When a vacuum gripper's face isn't fully covered by a carton, the open places must not drain the vacuum from the rest, and this part sees to that. It is glued between a plate of 144 × 268 mm with 16 mm corners, whose shallow chamber surrounds a 52 mm island in the middle, and a foam pad with 28 openings of 24 mm: their centres are at ±15 and ±45 mm across and ±15, ±45, ±75 and ±105 mm along, without the four nearest the centre. One ejector draws 100 L/min free and reaches 63 kPa of vacuum, the air carries cardboard dust, screws within 17 mm of the centre must be reached from below, and 100 are needed a year.

Each opening gets a throttle of its own: one hole of 0.6 mm. Bare, it passes about 0.28 mm² × 198 m/s × 0.8 = 2.7 L/min. Eight bare openings then take 22 of the ejector's 100 L/min, and the covered ones still hold. Valves in every opening would do better, but they would be 28 small moving parts in dust.

A hole this fine clogs if dust can lodge in it. I widen it toward the chamber with a cone of 3 mm, which leaves a throat only 1.8 mm long. What gets in is sucked through.

The sheet is 3 mm aluminium 5052, laser-cut to the plate's outline, and the throttles are drilled. It is stiff enough to close the chamber and back the foam. A 38 mm hole in the middle lets a key reach the screws, and still leaves a 7 mm ring of glue on the island.

The part in FreeCAD (millimetres):

```python
"""Sieve, drawn upside down: z = 0 is the face that is glued to the plate, and the foam's face is at z = 3."""

import math
import FreeCAD as App
import Part
from FreeCAD import Vector


def both(*values):
    return sorted({s * v for v in values for s in (-1, 1)})


GRIPPER = (144, 268, 16)  # plate: across, along, corner
SIEVE_THICK = 3
SIEVE_HOLE, SIEVE_CONE = 0.6, 3
SUCTION_SPOTS = [(x, y) for x in both(15, 45) for y in both(15, 45, 75, 105) if math.hypot(x, y) > 40]
COLUMN = 36


def pad(wide, long, corner_radius, high):
    """A rectangle with round corners, drawn along z."""
    box = Part.makeBox(wide, long, high, Vector(-wide / 2, -long / 2, 0))
    corners = [e for e in box.Edges if e.BoundBox.ZLength > high / 2]
    return box.makeFillet(corner_radius, corners)


sink = (SIEVE_CONE - SIEVE_HOLE) / 2
cone = Part.makeCone(SIEVE_CONE / 2 + 1, SIEVE_HOLE / 2, sink + 1, Vector(0, 0, -1))
bore = Part.makeCylinder(SIEVE_HOLE / 2, SIEVE_THICK + 1 - sink, Vector(0, 0, sink))
throttle = cone.fuse(bore)
THROTTLES = [throttle.translated(Vector(x, y, 0)) for x, y in SUCTION_SPOTS]

column_hole = Part.makeCylinder((COLUMN + 2) / 2, SIEVE_THICK + 2, Vector(0, 0, -1))

sieve = pad(*GRIPPER, SIEVE_THICK)
sieve = sieve.cut(THROTTLES + [column_hole])

result = sieve
Part.show(result)
```
